- This is one half of a track roller that carries a loader on a rubber track; 1,500 a year.
- Datum: the roller's axis and middle plane.
- Other half: meets this one 2 mm beyond the middle plane, with a spigot of 71.94 mm, 4 long. Together they form one oil-tight wheel.
- Bush: 53.08 mm outside, 45 mm bore, 32 long, with a flange of 61 x 3 whose outer face is 47 mm from the middle.
- Metal face seal, 82 mm standard housing, lapped faces 57 mm from the middle.
- Fixed collar: 96 mm across, inner face at 58 mm. Frame wall at 80 mm, with keys standing in to 74.
- Track: rubber face 93 mm below the axis, yielding 2 mm under load. Guide horns stand 38 mm up from it, their outer faces 44.5 mm from the middle at the foot and leaning in to 38 mm at the tip.
- Load: 19.6 kN on the roller when it stands on a stone, possibly all on this half. Silt and gravel.

At 1,500 a year a forging die pays, and a half roller leaves the die easily where a whole spool would not. I forge it in C45 and turn it. The tread is hardened and ground after the halves are welded, so welding cannot soften it.

The 190 mm tread presses 2 mm into the rubber. It lies outside the horns, with 1.5 mm between them and its inner flank. The waist is 94 mm across, so the horn tips pass 8 mm clear.

A 72 mm recess, 4.5 deep, centres the other half's spigot. The waist's edge is bevelled 6 mm deep for the weld. Inside it, a 60 mm chamber holds oil for the bushes.

With all 19.6 kN on this tread, which lies outside its bush, that bush carries 28 kN, or about 20 MPa. The seal's seat has a 10° ramp and a retaining lip. The hub's mouth is 100 mm wide, 2 mm clear round the collar.

The part in build123d (millimetres):

```python
"""Roller half."""

from math import radians, tan
from build123d import *

ROLLER_D = 190
INNER = 80
SEAL_D, SEAL_DEPTH, SEAL_AT, SEAL_LIP, SEAL_RAMP = 82, 9, 23, 0.5, 10
BUSH_D = 53
BUSH_FLANGE_D = 61
BUSH_FLANGE_T = 3
BUSH_AT = 33
RECESS_D, HUB_END, CHAMBER_D, CHAMBER_L = 100, 10, 60, 9
REGISTER_D = 72
REGISTER_L = 4
WAIST_D = 94
TREAD_Y = 46


def tand(a):
    return tan(radians(a))


def outline(*corners):
    """A face through corners (x, y), or (x, y, radius) where the corner is rounded."""
    with BuildSketch(mode=Mode.PRIVATE) as face:
        with BuildLine():
            Polyline(*[c[:2] for c in corners], close=True)
        make_face()
        for x, y, radius in [c for c in corners if len(c) == 3]:
            fillet(face.vertices().sort_by_distance((x, y, 0))[0], radius)
    return face.sketch


def turned(*corners):
    """A solid of revolution about z through corners (radius, z)."""
    with BuildPart(mode=Mode.PRIVATE) as part:
        revolve(Plane.XZ * outline(*corners), Axis.Z)
    return part.part


def seal_seat():
    """The standard housing of a 64 x 82 metal face seal, from its floor over the ramp to the retaining lip, as (radius, distance
    from the lapped faces)."""
    r, floor = SEAL_D / 2, SEAL_DEPTH + 1
    return [(r + SEAL_LIP - (floor - 3) * tand(SEAL_RAMP), floor, 1), (r + SEAL_LIP, 3), (r, 2.2), (r, 1.5), (r + 0.5, 1)]


def hub_bore(end, face):
    """One side of a wheel's bore from the middle out to the hub's face, for an axle that ends at z = end."""
    seat, cup = end - BUSH_AT - BUSH_FLANGE_T, end - BUSH_AT
    return [(BUSH_D / 2, seat - 0.5), (BUSH_D / 2 + 0.5, seat), (BUSH_FLANGE_D / 2 + 1, seat), (BUSH_FLANGE_D / 2 + 1, cup),
            *[(r, end - SEAL_AT - depth, *radius) for r, depth, *radius in seal_seat()], (RECESS_D / 2, cup + SEAL_DEPTH, 1), (RECESS_D / 2, face)]


def roller_outside(butt):
    """From the outer face over the tread to the welding bevel at the waist; the halves meet at z = butt."""
    face, r = INNER - HUB_END, ROLLER_D / 2
    return [(r - 35, face), (r - 27, face - 5, 6), (r - 18, face - 5, 6), (r - 10, face), (r - 2, face), (r, face - 2), (r, TREAD_Y + 3), (r - 3, TREAD_Y),
            (WAIST_D / 2 + 6, TREAD_Y - 2, 6), (WAIST_D / 2, TREAD_Y - 8, 6), (WAIST_D / 2, butt + 4), (WAIST_D / 2 - 6, butt)]


def roller_bore():
    """From the oil chamber at the waist outward."""
    return [(CHAMBER_D / 2, CHAMBER_L), (BUSH_D / 2, CHAMBER_L + 3), *hub_bore(INNER, INNER - HUB_END)]


def roller_recess():
    """From the butt face to the oil chamber."""
    r, butt, floor = REGISTER_D / 2, -REGISTER_L / 2, REGISTER_L / 2 + 0.5
    return [(r + 0.5, butt), (r, butt + 0.5), (r, floor), (CHAMBER_D / 2, floor)]


register = roller_recess()

result = turned(*roller_bore(), *roller_outside(register[0][1]), *register)
```
